Folding blade for a two-blade drone propeller, turning anticlockwise seen from above.
- Datum: the hinge axis, 9.5 mm from the rotor shaft, with the blade pointing outward.
- Hinge pin: 2.95 mm across. The root turns in a gap 2.8 mm high.
- A flat web stands 5.6 mm inward of the hinge; the root must turn past it.
- The next rotor's shaft is 250 mm away and its propeller is the same size, so the blade must end less than 115 mm from the hinge.
- Lift: 2.45 N a blade at about 7,100 rpm; limit 9,000 rpm.
- Rotation alone straightens the blade, so its pull, about 160 N at the limit, goes through the pin.
- The maker's moulds fill no wall under 0.8 mm.
- Outdoors, in light rain. 8,000 a year.

The tip lies 103 mm from the hinge, a radius of about 112.5 mm at the shaft, which leaves 25 mm between neighbouring discs.

PA6-GF30, injection moulded, gives a twisted blade in one shot. The chord is widest, about 27 mm, some 30 mm from the hinge. Pitch falls from about 24° there to 13° at 81 mm, as the outer part moves faster. The last 16 mm sweep back.

Sections stay at least 0.9 mm thick between nose and tail so that the mould fills. One place is thinner and must be proved in the mould: the trailing edge, which tapers to 0.3 mm over its last millimetre. The narrow tip, about 1 mm thick, needs the same proof.

The root is a flat tongue, 9.6 mm wide and 2.6 mm thick, with 0.2 mm of freedom in its gap. Its end has a radius of 4.8 mm and clears the web by 0.8 mm. The eye is 3.15 mm, and the section across it carries 160 / 16.8 = 10 MPa.

The part in CadQuery (millimetres):

```python
"""Blade CCW."""

import math
import cadquery as cq

LEAD_IN = 0.3
RIVET_D = 3
RIVET_PLAY, BLADE_PLAY = 0.05, 0.2
TONGUE_R, TONGUE_L, TONGUE_T = 4.8, 13, 2.6
BLADE_ROWS = [(4, 4.3, 0, -4.3, 0, 2), (10, 5.3, 0.4, -5.2, -0.8, 2), (16, 7.2, 1.2, -7.2, -3.2, 2), (23, 10, 2, -10.8, -6.6, 1.9), (29.5, 12, 2.4, -12.8, -8.8, 1.8),
              (36, 11.8, 2.4, -12.5, -8.3, 1.7), (60, 9.6, 1.9, -10, -4.8, 1.45), (81, 7.7, 1.4, -7.8, -2.3, 1.25), (87, 6.5, 1.2, -7.1, -1.8, 1.2),
              (93, 2.7, 0.6, -6.6, -1.2, 1.1), (99, -1.6, 0, -7.5, -0.7, 1), (102.7, -4.3, -0.2, -8, -0.5, 1)]
TRAILING_EDGE, CAMBER = 0.3, 0.05
NOSE_L, TAIL_L, LEAST_T = 0.9, 1.05, 0.9  # between the round nose and the tapered tail the blade is no thinner than the mould fills
FULLNESS = [(0, 0.25), (0.15, 0.8), (0.35, 1), (0.7, 0.65), (1, 0)]  # share of the way from nose to tail, and of the thickness over the least


def row_at(rows, x):
    """The row at x, on curves that pass through the given rows and never overshoot."""
    rates = [[(v - u) / (b[0] - a[0]) for u, v in zip(a, b)] for a, b in zip(rows, rows[1:])]
    slopes = [rates[0], *([2 * p * q / (p + q) if p * q > 0 else 0 for p, q in zip(a, b)] for a, b in zip(rates, rates[1:])), rates[-1]]
    k = max(min(sum(r[0] <= x for r in rows) - 1, len(rows) - 2), 0)
    h = rows[k + 1][0] - rows[k][0]
    t = (x - rows[k][0]) / h
    return [(1 + 2 * t) * (1 - t) ** 2 * a + t * (1 - t) ** 2 * h * p + t * t * (3 - 2 * t) * b + t * t * (t - 1) * h * q for a, b, p, q in zip(rows[k], rows[k + 1], slopes[k], slopes[k + 1])]


def stations(rows, count):
    return [rows[0][0] + (rows[-1][0] - rows[0][0]) * k / (count - 1) for k in range(count)]


def camber_line(r, places):
    """Points (r, across, up) of the blade's mean line at fractions of its chord."""
    _, lead_y, lead_z, trail_y, trail_z, _ = row_at(BLADE_ROWS, r)
    arch = CAMBER * (lead_y - trail_y) * min((r - BLADE_ROWS[0][0]) / TONGUE_L, 1)
    return [(r, lead_y + (trail_y - lead_y) * f, lead_z + (trail_z - lead_z) * f + arch * 4 * f * (1 - f)) for f in places]


BLADE_STATIONS = stations(BLADE_ROWS, 26)


def blade_section(r):
    """One curve over the back, round the nose and along the face; the tail tapers from it to the trailing edge."""
    _, lead_y, lead_z, trail_y, trail_z, thick = row_at(BLADE_ROWS, r)
    chord = math.hypot(lead_y - trail_y, lead_z - trail_z)
    nose, tail = min(NOSE_L / chord, 0.2), max(1 - TAIL_L / chord, 0.7)
    places, heights = zip((0, 0), (0.3 * nose, 0.7 * LEAST_T), *((nose + (tail - nose) * f, LEAST_T + (thick - LEAST_T) * g) for f, g in FULLNESS), (1, TRAILING_EDGE))
    upright = chord / (lead_y - trail_y) / 2
    upper, lower = ([cq.Vector(x, y, z + side * upright * t) for (x, y, z), t in zip(camber_line(r, places), heights)] for side in (1, -1))
    along = [0.06, *(0.15 + 0.85 * f for f, _ in FULLNESS)]
    curve = cq.Edge.makeSpline(upper[-2::-1] + lower[1:-1], parameters=[*(1 - f for f in along[::-1]), 1, *(1 + f for f in along)])
    corners = [lower[-2], lower[-1], upper[-1], upper[-2]]
    return cq.Wire.assembleEdges([curve, *(cq.Edge.makeLine(a, b) for a, b in zip(corners, corners[1:]))])


def make_blade_ccw():
    tongue = (
        cq.Workplane("XY", origin=(0, 0, -TONGUE_T / 2))
        .center((TONGUE_L - TONGUE_R) / 2, 0)
        .slot2D(TONGUE_L + TONGUE_R, 2 * TONGUE_R)
        .extrude(TONGUE_T)
        .faces("|Z").edges().chamfer(LEAD_IN)
        .faces(">Z").workplane(origin=(0, 0, 0))
        .hole(RIVET_D + BLADE_PLAY - RIVET_PLAY)
    )
    blade = cq.Solid.makeLoft([blade_section(r) for r in BLADE_STATIONS])
    return tongue.union(cq.Workplane(obj=blade))


result = make_blade_ccw()
```
